Servo motor shaft, 20,000 a year, up to 3000 r/min. z = 0 is the motor's mounting face, positive inward.

| Neighbour | Interface |
|---|---|
| Customer's coupling | 24 h6, from z = -55, 50 mm usable |
| Lip seal | 30 mm land, z -3 to 4 |
| Front bearing | 30 mm bore, inner ring 40 mm outside, z 6 to 22, pressed on from the front |
| Two rotor cores | 36 mm bore, z 29 to 104, pressed on from the rear; keyway 10 mm wide |
| Rear bearing | 20 mm bore, inner ring 28.6 mm outside, z 114 to 128 |
| Encoder slider | takes a 5 mm tang, 3 mm long, ending at z = 131.5 |

The tip carries 980 N across and 490 N along, either way, with 21.6 N m peak torque. The front bearing takes all axial load. The cores must keep their angle to each other.

Everything threads on from one end or the other, so the diameters step down both ways from a 40 mm collar that stops the cores at z = 29. It is turned from C45 bar, and the seats are ground between centres.

Bending is worst in the relief that takes the last 2 mm of the coupling's seat, up to z = -5, where 23.4 mm remains: 980 N × 50 mm gives 39 MPa, low for C45 even though the shaft turns under the load.

The seal's land is 29.96 mm, so the front bearing slides over it before gripping its 30.01 mm journal. A 37 mm shoulder behind the bearing and a circlip groove before it carry the axial load both ways. The core seat is 36.04 mm, so the press fit drives the cores; one keyway, 70 mm long and 5 mm deep, clocks both. A 26 mm step stops the rear bearing on its 20.01 mm journal. Reliefs 0.3 mm deep at the shoulders let the grinding wheel run out. The tang is milled, with 0.4 mm chamfers to enter the slider.

The seal's land is induction-hardened over at least z = -3 to 4, to 55 HRC and at least 0.3 mm deep after grinding. At 3000 r/min it runs at π × 0.03 m × 50 /s = 4.7 m/s, and above 4 m/s a lip seal wants 55 HRC; plain C45 bar has under 25 HRC, so the lip would wear a groove and leak. The circlip groove starts only 0.4 mm from this band, so it is turned before the hardening; the land is ground after it.

The part in FreeCAD (millimetres):

```python
"""Shaft."""

import math
import FreeCAD as App
import Part
from FreeCAD import Vector

SHAFT_D, SHAFT_OUT, SHAFT_USABLE = 24, 55, 50
SHAFT_R = (SHAFT_D - 0.01) / 2
STACK_FRONT = 29
STACK_L = 75
STACK_REAR = STACK_FRONT + STACK_L
CORE_SEAT_D = 36
CORE_GRIP = 0.04
KEY_W = 10
KEY_H = 8
KEY_L = 70
KEY_SUNK = 5
FRONT_BEARING, FRONT_BEARING_AT = (30, 62, 16, 40), 6
REAR_BEARING, REAR_BEARING_AT = (20, 47, 14, 28.6), 114
BEARING_GRIP = 0.01
FRONT_BEARING_END = FRONT_BEARING_AT + FRONT_BEARING[2]
REAR_BEARING_END = REAR_BEARING_AT + REAR_BEARING[2]
SEAL_LAND_D = 29.96  # induction-hardened to 55 HRC, then ground
CIRCLIP_GROOVE_D = 28.6
CIRCLIP_GROOVE_W = 1.6
COLLAR_D, RELIEF_W, RELIEF_DEPTH = 40, 2, 0.3
STUB_D, STUB_END, STUB_TANG, TANG_L, TANG_LEAD = 12, 131.5, 5, 3, 0.4
FRONT_JOURNAL_R, REAR_JOURNAL_R = (FRONT_BEARING[0] + BEARING_GRIP) / 2, (REAR_BEARING[0] + BEARING_GRIP) / 2
CORE_SEAT_R, SHAFT_SHOULDER = (CORE_SEAT_D + CORE_GRIP) / 2, SHAFT_USABLE - SHAFT_OUT
SHAFT_FRONT = [(SHAFT_R - 1, -SHAFT_OUT), (SHAFT_R, 1 - SHAFT_OUT), (SHAFT_R, SHAFT_SHOULDER), (SEAL_LAND_D / 2 - 0.8, SHAFT_SHOULDER),
               (SEAL_LAND_D / 2, SHAFT_SHOULDER + 1.8), (SEAL_LAND_D / 2, FRONT_BEARING_AT - 1), (FRONT_JOURNAL_R, FRONT_BEARING_AT - 0.5),
               (FRONT_JOURNAL_R, FRONT_BEARING_END), (18.5, FRONT_BEARING_END), (18.5, 25.5), (COLLAR_D / 2, 27), (COLLAR_D / 2, STACK_FRONT)]
SHAFT_REAR = [(STUB_D / 2 - 0.5, STUB_END), (STUB_D / 2, STUB_END - 0.5), (STUB_D / 2, REAR_BEARING_END), (REAR_JOURNAL_R - 0.5, REAR_BEARING_END),
              (REAR_JOURNAL_R, REAR_BEARING_END - 1), (REAR_JOURNAL_R, REAR_BEARING_AT), (13, REAR_BEARING_AT), (13, STACK_REAR),
              (CORE_SEAT_R - 0.5, STACK_REAR), (CORE_SEAT_R, STACK_REAR - 2), (CORE_SEAT_R, STACK_FRONT), (COLLAR_D / 2, STACK_FRONT)]
FRONT_GROOVES = [(SHAFT_D / 2 - RELIEF_DEPTH, SHAFT_SHOULDER - RELIEF_W, SHAFT_SHOULDER),
                 (CIRCLIP_GROOVE_D / 2, FRONT_BEARING_AT - CIRCLIP_GROOVE_W, FRONT_BEARING_AT),
                 (FRONT_BEARING[0] / 2 - RELIEF_DEPTH, FRONT_BEARING_END - RELIEF_W, FRONT_BEARING_END)]
REAR_GROOVES = [(REAR_BEARING[0] / 2 - RELIEF_DEPTH, REAR_BEARING_AT, REAR_BEARING_AT + RELIEF_W),
                (CORE_SEAT_D / 2 - RELIEF_DEPTH, STACK_FRONT, STACK_FRONT + RELIEF_W)]
FRONT_CENTRE_D, REAR_CENTRE_D = 6, 3  # 60 degree centres
KEY_AT = STACK_FRONT + STACK_L / 2


def figure(points, y=0):
    """A closed figure through (x, z)."""
    return Part.Face(Part.makePolygon([Vector(x, y, z) for x, z in points + points[:1]]))


def half_section(points):
    """A half section (r, z), revolved about z."""
    return figure(points).revolve(Vector(0, 0, 0), Vector(0, 0, 1), 360)


def groove_section(groove):
    floor, first, second = groove
    return half_section([(floor, first), (floor + 5, first), (floor + 5, second), (floor, second)])


def tang_flats(width, end, way):
    """What is milled off both sides of a shaft's end to leave a chamfered tang, whose flanks face x."""
    flat = [(width / 2 - TANG_LEAD, end), (width / 2, end + way * TANG_LEAD), (width / 2, end + way * TANG_L), (STUB_D, end + way * TANG_L), (STUB_D, end)]
    return [figure([(side * x, z) for x, z in flat], -STUB_D).extrude(Vector(0, 2 * STUB_D, 0)) for side in (-1, 1)]


def centre(d, z, way):
    return [(d / 2, z), (0, z + way * d / 2 / math.tan(math.radians(30)))]


shaft = half_section([*centre(FRONT_CENTRE_D, -SHAFT_OUT, 1)[::-1], *SHAFT_FRONT, *SHAFT_REAR[-2::-1], *centre(REAR_CENTRE_D, STUB_END, -1)])
for groove in FRONT_GROOVES + REAR_GROOVES:
    shaft = shaft.cut(groove_section(groove)).removeSplitter()

# Keyway that clocks the rotor cores, and the tang that drives the encoder
key_x, key_r = CORE_SEAT_D / 2 - KEY_SUNK, KEY_W / 2
low, high = KEY_AT - KEY_L / 2 + key_r, KEY_AT + KEY_L / 2 - key_r
slot = Part.Wire([
    Part.LineSegment(Vector(key_x, key_r, low), Vector(key_x, key_r, high)).toShape(),
    Part.Arc(Vector(key_x, key_r, high), Vector(key_x, 0, high + key_r), Vector(key_x, -key_r, high)).toShape(),
    Part.LineSegment(Vector(key_x, -key_r, high), Vector(key_x, -key_r, low)).toShape(),
    Part.Arc(Vector(key_x, -key_r, low), Vector(key_x, 0, low - key_r), Vector(key_x, key_r, low)).toShape(),
])
shaft = shaft.cut(Part.Face(slot).extrude(Vector(KEY_H, 0, 0)))
for flat in tang_flats(STUB_TANG, STUB_END, -1):
    shaft = shaft.cut(flat)

result = shaft
Part.show(result)
```
